To move the cart, its owner lifts one end by a handle and pushes it along. With the griddle still on, that takes 260 N upward.

The handle's two ends are welded to flat upright plates whose centres are 430 mm apart. Each plate is 38 mm wide and is held by two M6 screws, 25 mm above and below its centre, with heads 12 mm across. A screwdriver must reach them straight on.

A gloved hand needs at least 60 mm behind the grip. The handle may stand out 150 mm at most, or the cart gets too long to store. People will also hang wet towels on it, and it's the first thing they touch in the shop. 10,000 a year.

One bent tube makes both arms and the grip, with no joint where the hands go. It is stainless 304, 25 mm across with a 1.2 mm wall, polished, since paint would soon wear off a grip.

At 25 mm it fills the hand and still leaves 6.5 mm between the tube and each screw head. The grip's centre is 100 mm from the plates, so there are 87.5 mm behind it for a glove, and it stands out 112.5.

Even if someone lifts at one end only, that arm sees 260 x 100 = 26,000 N·mm. With a section modulus of 510 mm³ this is 51 MPa, far below the yield of about 210.

The two bends are rotary-drawn over a mandrel at a radius of 50 mm, two diameters, which keeps so thin a wall from buckling. Straights of 50 mm at both ends leave the bender a grip and meet the plates squarely.

CAD program (FreeCAD, mm):

```python
"""Handle."""

import FreeCAD as App
import Part
from FreeCAD import Vector

DEPTH = 480
LEG = 50
BACK = DEPTH / 2
LEG_Y = BACK - LEG / 2
HANDLE_D = 25
HANDLE_R = 50
HANDLE_REACH = 100
HANDLE_WALL = 1.2
HANDLE_RUN = HANDLE_REACH - HANDLE_R

start = Vector(0, -LEG_Y, 0)
bend_y = LEG_Y - HANDLE_R

path = Part.Wire([
    Part.makeLine(start, Vector(HANDLE_RUN, -LEG_Y, 0)),
    Part.makeCircle(HANDLE_R, Vector(HANDLE_RUN, -bend_y, 0), Vector(0, 0, 1), 270, 360),
    Part.makeLine(Vector(HANDLE_REACH, -bend_y, 0), Vector(HANDLE_REACH, bend_y, 0)),
    Part.makeCircle(HANDLE_R, Vector(HANDLE_RUN, bend_y, 0), Vector(0, 0, 1), 0, 90),
    Part.makeLine(Vector(HANDLE_RUN, LEG_Y, 0), Vector(0, LEG_Y, 0)),
])


def sweep_circle(radius):
    profile = Part.Wire([Part.makeCircle(radius, start, Vector(1, 0, 0))])
    return path.makePipeShell([profile], True, False)


handle = sweep_circle(HANDLE_D / 2).cut(sweep_circle(HANDLE_D / 2 - HANDLE_WALL))

result = handle
Part.show(result)
```
